Design the cockpit dome of a spaceship-styled toy drone, which also holds the foam hull down on the frame. Heights are from the floor, and the centre of the craft is the origin. The dome rests on a foam collar at 43.8 mm, round an oval opening 31.5 mm wide and 40.5 mm long. Two 1.4 mm tapping screws rise through the frame's masts on the centre line, 7.5 mm ahead of and behind the origin; the masts end at 54.8 mm and the screw tips at 59.1 mm. A sensor board, 21 × 26 mm with rounded ends, lies on shoulders of the masts, whose ends pass through its holes of 3.5 mm (front) and 3.1 mm (rear), with its upper face also at 54.8 mm, and its infrared emitters look out level on four sides. The whole craft may be no higher than 75 mm. It weighs 0.1 kg and may land upside down from 1 m. Yearly need: 100,000.

The emitters decide the material: a dark PP grade that passes infrared, injection moulded with a 0.75 mm wall. It looks smoky but lets the beams out on all sides without windows.

The dome is half a spheroid, 31.2 mm wide and 40.2 mm long, and tops out at 63.4 mm. It narrows upward from its base, so it leaves the mould freely. Four grooves over the top, 0.3 mm deep, give the cockpit look and leave about 0.45 mm of wall. The outer two lie where the surface slopes 48°. Cut square to it, their upper flanks would overhang by about 0.04 mm and drag in the mould, so these flanks are opened to 8° of draft at the crown, which widens the two grooves by about 0.09 mm. The draft shrinks as a groove runs down the dome's side: 8° at the crown leaves 1° at the bead, where 1° would leave only about 0.1°.

A bead 2 mm wide and 1.5 mm high runs round the base and spreads the clamping load on the foam. Below it a 1.5 mm spigot enters the opening with about 0.15 mm of play and centres the dome.

Two bosses, 3.8 mm across at their tips, come down to 54.8 mm, where they trap the sensor board on the masts. The screws reach 59.1 − 54.8 = 4.3 mm into them. A cone 0.6 mm deep leads them in, since the assembler can't see the holes, and leaves 4.3 − 0.6 = 3.7 mm of thread, the screw's point included.

The part in FreeCAD (millimetres):

```python
"""Canopy."""

import math
import FreeCAD as App
import Part
from FreeCAD import Vector

CANOPY_WALL = 0.75
PIN_DRAFT = 0.6
PILOT_D = 1.1
COLLAR_Z = 43.8
CANOPY_A, CANOPY_B, CANOPY_Z = 15.6, 20.1, 43.3  # a spheroid about x
CANOPY_GROOVES, GROOVE_R, GROOVE_DEEP = (-10.2, -3.3, 3.3, 10.2), 0.5, 0.3
GROOVE_LEAN = 8  # draft of the outer grooves' upper flanks at the crown, which leaves 1 degree at the bead
BEAD_W, BEAD_H = 2, 1.5
CANOPY_BOSS_D, CANOPY_PILOT_Z, SPIGOT_H = 3.8, 60.4, 1.5
MAST_Y = 7.5
SENSOR_Z = 54
BOARD_T = 0.8


def rise(run, angle):
    return run * math.tan(math.radians(angle))


def post(d, root, tip, angle=PIN_DRAFT):
    """A round feature along z that is d across at its tip and widens toward its root."""
    radii = (d / 2 + rise(abs(tip - root), angle), d / 2)
    return Part.makeCone(*(radii if tip > root else radii[::-1]), abs(tip - root), Vector(0, 0, min(root, tip)))


def ellipse(a, b, z=0):
    """A level elliptic face, a and b being its radii along x and y."""
    curve = Part.Ellipse(Vector(0, b, z), Vector(-a, 0, z), Vector(0, 0, z))
    return Part.Face(Part.Wire([curve.toShape()]))


def groove():
    """A groove's profile: a round floor, open upward to leave the mould."""
    r = GROOVE_R
    floor = Part.Arc(Vector(-r, 0, 0), Vector(0, -r, 0), Vector(r, 0, 0)).toShape()
    sides = Part.makePolygon([Vector(r, 0, 0), Vector(r, 2, 0), Vector(-r, 2, 0), Vector(-r, 0, 0)])
    return Part.Face(Part.Wire([floor] + sides.Edges))


def dome(inset):
    """The canopy's spheroid with its four grooves; with an inset, plain."""
    profile = ellipse(CANOPY_A - inset, CANOPY_B - inset)
    profile = profile.common(Part.makePlane(4 * CANOPY_A, 2 * CANOPY_B, Vector(-2 * CANOPY_A, 0, 0)))
    if not inset:
        a, b = (r + GROOVE_R - GROOVE_DEEP for r in (CANOPY_A, CANOPY_B))
        for x in CANOPY_GROOVES:
            slot = groove().rotated(Vector(0, 0, 0), Vector(0, 0, 1), GROOVE_LEAN * x / abs(x))
            profile = profile.cut(slot.translated(Vector(x, b * math.sqrt(1 - (x / a) ** 2), 0)))
    body = profile.Faces[0].revolve(Vector(0, 0, 0), Vector(1, 0, 0), 180)
    return body.translated(Vector(0, 0, CANOPY_Z))


def make_canopy():
    boss = post(CANOPY_BOSS_D, CANOPY_Z + CANOPY_B, SENSOR_Z + BOARD_T)
    boss = boss.cut(post(PILOT_D - 0.05, SENSOR_Z + BOARD_T, CANOPY_PILOT_Z))
    boss = boss.cut(post(PILOT_D, SENSOR_Z + BOARD_T, SENSOR_Z + BOARD_T + 0.6, 45))  # leads the screw in
    bosses = [boss.translated(Vector(0, y, 0)).common(dome(CANOPY_WALL / 2)) for y in (MAST_Y, -MAST_Y)]

    # the bead starts low enough to enclose the dome's base, then both are trimmed at the collar
    bead = ellipse(CANOPY_A + BEAD_W, CANOPY_B + BEAD_W, COLLAR_Z - SPIGOT_H)
    bead = bead.extrude(Vector(0, 0, SPIGOT_H + BEAD_H))
    bead = bead.makeFillet(0.9, [e for e in bead.Edges if e.CenterOfMass.z > COLLAR_Z + BEAD_H - 0.01])
    canopy = bead.fuse(dome(0))
    canopy = canopy.common(
        Part.makeBox(4 * CANOPY_A, 4 * CANOPY_B, 2 * CANOPY_B, Vector(-2 * CANOPY_A, -2 * CANOPY_B, COLLAR_Z))
    )

    # a spigot enters the hull's hatchway
    spigot = ellipse(CANOPY_A, CANOPY_B, COLLAR_Z).extrude(Vector(0, 0, -SPIGOT_H))
    canopy = canopy.fuse(spigot).removeSplitter()
    canopy = canopy.cut(dome(CANOPY_WALL))
    opening = ellipse(CANOPY_A - CANOPY_WALL + 0.05, CANOPY_B - CANOPY_WALL + 0.05, COLLAR_Z)
    canopy = canopy.cut(opening.extrude(Vector(0, 0, -SPIGOT_H)))
    return canopy.multiFuse(bosses).removeSplitter()


result = make_canopy()
Part.show(result)
```
